- Permanently closes one end of the long air passage in a small ABS distributor rod.
- Datum: the rod's end face, on its axis.
- The rod is 7 mm across. Its passage is 4.0 mm wide at the end face and narrows inwards by 0.5° a side.
- The nearest side port, 2.2 mm wide, is centred 3.75 mm inside the datum and must stay fully open.
- The surrounding housing leaves 1.3 mm beyond the end face.
- Air at up to 90 kPa in use, 120 kPa in a fault, and 55 kPa of suction.
- Pushed in by hand, so it must not be possible to push it too far.
- 60,000 a year.

At 120 kPa the air pushes on the 4 mm passage with only 1.5 N, so a glued plug is enough, with no thread or seal. ABS matches the rod and takes the same cement.

The plug is 2 mm long and 3.94 mm across at its root. It tapers by 0.5° a side like the passage, so the glue film is an even 0.03 mm all along. Without the chamfer and the 0.1 mm of glue under the head, 1.6 mm of its length is glued. That is about 20 mm² of joint at 0.08 MPa.

A head of 6.2 mm, 1 mm thick, stops it at the end face with a little glue between. The plug's tip then lies about 0.8 mm short of the port. The head stays within the rod's 7 mm, and with its glue it takes 1.1 mm of the 1.3 mm beyond the end. A 0.3 mm chamfer helps it to enter. The tool parts at the head's outer face and needs no slides.

CAD program (FreeCAD, mm):

```python
"""Comb stopper, for the end of the distributor rod. The origin is on the head's inner face, 0.1 mm of glue outside the rod's end face, and +Z points into the rod."""

from math import radians, tan

import FreeCAD as App
import Part
from FreeCAD import Vector

DRAFT = 1
FINE_DRAFT = 0.5
LEAD_IN = 0.3
COMB_BORE = 4
STOPPER_L = 2
STOPPER_HEAD_D = 6.2
STOPPER_HEAD_T = 1

radius = COMB_BORE / 2 - 0.03
plug = Part.makeCone(radius, radius - STOPPER_L * tan(radians(FINE_DRAFT)), STOPPER_L)
plug = plug.makeChamfer(LEAD_IN, [e for e in plug.Edges if e.CenterOfMass.z > STOPPER_L - 0.01])

# the head stops at the rod's end, and so keeps the plug short of the nearest side port
head_radius = STOPPER_HEAD_D / 2
head = Part.makeCone(
    head_radius,
    head_radius - STOPPER_HEAD_T * tan(radians(DRAFT)),
    STOPPER_HEAD_T,
    Vector(0, 0, -STOPPER_HEAD_T),
)

result = plug.fuse(head).removeSplitter()
Part.show(result)
```
